Two parallel rails tie a vehicle's rear axle to the ball joint ahead of it. Measured forward from the rail's rear end, a saddle under the axle tube sits on its top with vertical M8 screws at 111 and 181 mm, and a rubber buffer of 30 mm diameter strikes the top at 296 mm. A steel channel closes the rear end and a steel bar the front end at 314 mm, each with four M5 screws 10 mm either side of the rail's axis in both directions. The ball lies at 370 mm and loads each rail with up to 950 N lengthwise and 600 N up or down. The rails work outdoors; 400 a year.

The worst bending is at the front saddle screw: 600 N x (370 - 181) mm = 113 N m. A 40 x 40 mm slotted profile in 6063-T6 has a section modulus of about 4,600 mm³ there, with the hole taken off, so it sees some 25 MPa.

The profile is bought by the length. The rail needs only a saw cut at 314 mm, drilling and tapping, with no welding and no paint.

Its section has solid cores 10 mm either side of the axis, just where the end screws come. They are tapped M5, 15 mm deep, three diameters for aluminium. The two 9 mm holes for the saddle go straight through on the centre line, between the slots, so the screws pass from below and clamp the full depth. The buffer is much wider than a slot, so it can strike the profile's top directly.

The model, in FreeCAD:

```python
"""Cradle rail."""

import FreeCAD as App
import Part
from FreeCAD import Vector

SIDES = (1, -1)  # front, rear
X = Vector(1, 0, 0)
Z = Vector(0, 0, 1)
PITCH = {3: 0.5, 4: 0.7, 5: 0.8, 6: 1, 8: 1.25, 10: 1.5, 12: 1.75, 16: 2}  # ISO metric coarse
CLEAR = {3: 3.4, 4: 4.5, 5: 5.5, 6: 6.6, 8: 9, 10: 10.5, 16: 17}
CRADLE_REAR = -150
CRADLE_FRONT = 180
PROFILE = 40
PROFILE_SLOT = [(3, 20), (3, 18.2), (4.6, 18.2), (4.6, 16), (2.9, 14)]  # half of a slot 6, 20 series
PROFILE_CORE, PROFILE_THREAD = 10, 15
CHANNEL_T = 4
PERCH_SCREW_Y = 35
CRADLE_BAR_T = 12


def outline(points):
    """A closed face in the YZ plane."""
    corners = [Vector(0, u, v) for u, v in points]
    return Part.Face(Part.makePolygon(corners + corners[:1]))


def holes(shape, points, direction, d, depth):
    """Holes from points, along a direction."""
    return shape.cut([Part.makeCylinder(d / 2, depth, p, direction) for p in points])


def drill_depth(d, thread):
    return thread + 2 * PITCH[d]


def blind_threads(shape, points, direction, d, thread):
    shape = holes(shape, points, direction, d, thread)
    return holes(shape, points, direction, round(d - PITCH[d], 1), drill_depth(d, thread))


def profile_outlines():
    """Outside and hollow of the slotted 40 x 40 profile."""
    slot = [*PROFILE_SLOT, *[(-u, v) for u, v in reversed(PROFILE_SLOT)]]
    side = [(PROFILE / 2, PROFILE / 2), *[(u + c, v) for c in (PROFILE_CORE, -PROFILE_CORE) for u, v in slot]]
    all_round = lambda part: [p for u_v in (part, [(-v, u) for u, v in part], [(-u, -v) for u, v in part], [(v, -u) for u, v in part]) for p in u_v]
    return all_round(side), all_round([(5.5, 5.5), (3, 11.5), (-3, 11.5)])


CRADLE_L = CRADLE_FRONT - CRADLE_REAR - CHANNEL_T - CRADLE_BAR_T
PROFILE_CORES = [(u, v) for u in (-PROFILE_CORE, PROFILE_CORE) for v in (-PROFILE_CORE, PROFILE_CORE)]
PERCH_HOLES = [(s * PERCH_SCREW_Y - CRADLE_REAR - CHANNEL_T, 0) for s in SIDES]

outside, hollow = profile_outlines()
part = outline(outside).extrude(X * CRADLE_L)
part = part.cut(outline(hollow).extrude(X * CRADLE_L))
for end, inward in ((0, X), (CRADLE_L, -X)):
    part = blind_threads(part, [Vector(end, u, v) for u, v in PROFILE_CORES], inward, 5, PROFILE_THREAD)
part = holes(part, [Vector(x, y, PROFILE / 2) for x, y in PERCH_HOLES], -Z, CLEAR[8], PROFILE)

result = part
Part.show(result)
```
